Needed: the input pinion between a servomotor and a large robot reducer. There are two per robot, 3,000 a year.

All lengths are from the motor's flange face. The motor shaft is Ø32 and 58 mm long, with a 10 × 8 × 36 key that stands 3 mm proud and ends 5 mm short of the shaft's end, and an M12 thread in its end. The reducer has three crank gears of 54 teeth, module 2, spread evenly on a 144 mm circle; their teeth lie from 126 to 140 mm. On the way there the pinion passes through a 56 mm bore, and the reducer's rear wall begins at 151 mm.

The stage must reduce 3:1. Peak torque is 60 Nm in both directions, at up to 3,330 rpm, in oil. The motor is pushed in with the pinion already on it, so the teeth must find their gaps blind.

A 3:1 stage against 54 teeth means 18 teeth, and module 2 then gives the 72 mm centre distance. At 60 Nm the pitch radius of 18 mm carries 3.3 kN, shared by three gears: 1.1 kN each. Over 14 mm of face that is roughly 130 MPa at the tooth root, comfortable for case-hardened 16MnCr5.

The teeth are 18 mm wide, 2 mm more than the crank gears at each end, so small errors in length do not matter. They run out on a cone toward the motor, which gives the hob its exit. At the free end the tips have a chamfer of 1 mm, but the crank teeth reach 3 mm deeper than that: with this chamfer alone, the teeth could stop end to end instead of finding their gaps. So the edges of the gaps, along flanks and root, have a chamfer too, 1 mm wide and 1.5 mm long. The extra width allows it, with 0.5 mm of full flank left beyond the crank gears; the teeth then slip in when the motor is turned a few degrees as it is pushed.

The hub is Ø48, inside the 56 mm bore, and covers the shaft from 8 mm to its end. From there a Ø28 stem leads to the teeth; 60 Nm twists it at only 15 MPa. A long M12 screw goes through a 13.5 mm hole into the shaft, with its head partly sunk in a Ø20 recess in the toothed end. Key and screw together hold the pinion. The bore is ground after hardening. With a square corner at the floor, neither the grinding wheel nor the slotting tool could run out, so the bore ends in a Ø40 groove from 53 to 58 mm, and the keyway opens into it. The key ends where the groove begins, and keeps its full length in the hub; 4 mm of hub remain around the groove.

The model, in CadQuery:

```python
"""Main pinion; z = 0 is the reducer carrier's face, 28 mm from the motor's flange face, and the toothed end points to +z."""

import math
import cadquery as cq

LEAD_IN = 0.5
CLEARANCE = {3: 3.4, 4: 4.5, 5: 5.5, 6: 6.6, 8: 9, 10: 11, 12: 13.5, 16: 17.5, 20: 24}  # ISO 273
CAP_HEAD = {3: (5.5, 2.5), 4: (7, 3), 5: (8.5, 4), 6: (10, 5), 8: (13, 6), 10: (16, 8), 12: (18, 10), 16: (24, 14), 20: (30, 17)}  # ISO 4762: head, key
KEY_ROOM = 0.2  # over a key, in the hub
SHAFT, SHAFT_LENGTH = 32, 58  # of the motor
KEY = (10, 8, 36, 5)
NOSE = 32  # length of the carrier before its first bearing
BEARING = (250, 290, 14)  # bore, outside, width
DISC = 16  # thickness
MODULE = 2  # of the spur stage
WALL = 28  # of the casting between carrier and motor
PINION_TEETH = 18
PINION_SCREW = (12, 76)  # thread and clamped thickness; into the DIN 332-2 thread of the motor shaft
PINION_BACK = 8  # from the motor's face
BORE_GROOVE = (40, 5)  # diameter and width, at the bore's floor: run-out for the grinding wheel and the slotting tool
GAP_CHAMFER = (1, 1.5)  # width and length, at the teeth's free end
BACKLASH = 0.12


def keyway_top(key, d):
    return d / 2 - key[3] + key[1] + KEY_ROOM


def gap_flank(module, teeth, root, tip, backlash, count=6):
    """Radius and angle along one flank of an involute tooth gap of 20 degrees, from root to tip."""
    pitch, pressure = module * teeth / 2, math.radians(20)
    base = pitch * math.cos(pressure)
    start = (math.pi * module / 4 + backlash / 2) / pitch - math.tan(pressure) + pressure
    first, last = (math.sqrt(max(r / base, 1) ** 2 - 1) for r in (root, tip))
    rolls = [first + (last - first) * k / (count - 1) for k in range(count)]
    return [(root, start)] * (root < base) + [(base * math.hypot(1, t), start + t - math.atan(t)) for t in rolls]


def polar(radius, angle):
    return radius * math.cos(angle), radius * math.sin(angle)


def around(cutter, teeth):
    """One cutter for each tooth gap, the first on +x."""
    return cq.Workplane("XY").polarArray(0, 0, 360, teeth).eachpoint(lambda loc: cutter.moved(loc))


def cut_teeth(body, module, teeth, z0, z1):
    """Spur teeth, with the first gap on +x."""
    root, tip = module * (teeth / 2 - 1.25), module * (teeth / 2 + 1.2)
    flank = [polar(r, a) for r, a in gap_flank(module, teeth, root, tip, BACKLASH)]
    other = [(x, -y) for x, y in flank]
    gap = (
        cq.Workplane("XY", origin=(0, 0, z0))
        .moveTo(*flank[0])
        .lineTo(*flank[1])  # radial, below the base circle
        .spline(flank[2:], includeCurrent=True)
        .threePointArc((tip, 0), other[-1])
        .spline(other[-2:0:-1], includeCurrent=True)
        .lineTo(*other[0])
        .threePointArc((root, 0), flank[0])
        .close()
        .extrude(z1 - z0)
    )
    return body.cut(around(gap.val(), teeth))


def chamfer_gaps(body, module, teeth, end):
    """Widens the tooth gaps toward the teeth's free end, where they lead another gear's teeth in."""
    (wide, deep), wires = GAP_CHAMFER, []
    for share in (-0.25, 1.25):  # from inside the gap to beyond the end
        more = share * wide
        flank = gap_flank(module, teeth, module * (teeth / 2 - 1.25) - more, module * (teeth / 2 + 1.2), BACKLASH, 4)
        side = [(x, y + more) for x, y in (polar(r, a) for r, a in flank)]
        points = [(x, -y) for x, y in side] + side[::-1]
        z = end + (share - 1) * deep
        wires.append(cq.Wire.makePolygon([cq.Vector(x, y, z) for x, y in points], close=True))
    return body.cut(around(cq.Solid.makeLoft(wires, True), teeth))


def gear_z():
    """Where a main reducer's crank gears lie."""
    start = NOSE + 2 * BEARING[2] + 2 * DISC + 6
    return start, start + BEARING[2]


def pinion_sections():
    """Outer and inner half sections of an input pinion, in its reducer's frame."""
    (screw, grip), bore = PINION_SCREW, SHAFT / 2
    back, floor = PINION_BACK - WALL, SHAFT_LENGTH - WALL
    hub, stem, tip = 1.5 * bore, MODULE * 7, MODULE * (PINION_TEETH / 2 + 1)
    teeth, end = gear_z()[0] - 2, gear_z()[1] + 2
    hole, sink, head = CLEARANCE[screw] / 2, CAP_HEAD[screw][0] / 2 + 1, floor + grip
    outer = [(hub, back), (hub, floor + 8), (stem, floor + 8 + hub - stem), (stem, teeth - 2.5 * (tip - stem)), (tip, teeth), (tip, end - 1), (tip - 1, end)]
    groove, start = BORE_GROOVE[0] / 2, floor - BORE_GROOVE[1]
    return outer, [(bore + LEAD_IN, back), (bore, back + LEAD_IN), (bore, start), (groove, start), (groove, floor), (hole, floor), (hole, head), (sink, head), (sink, end)]


outer, inner = pinion_sections()
part = cq.Workplane("XZ").polyline(outer + inner[::-1]).close().revolve(360, (0, 0, 0), (0, 1, 0))
part = cut_teeth(part, MODULE, PINION_TEETH, outer[3][1], outer[-1][1])
part = chamfer_gaps(part, MODULE, PINION_TEETH, outer[-1][1])

back, groove_z = inner[0][1], inner[2][1]
keyway = cq.Workplane("XY", origin=(0, 0, back)).box(
    keyway_top(KEY, SHAFT), KEY[0], groove_z + 1 - back, centered=(False, True, False)
)  # opens into the groove

result = part.cut(keyway)
```
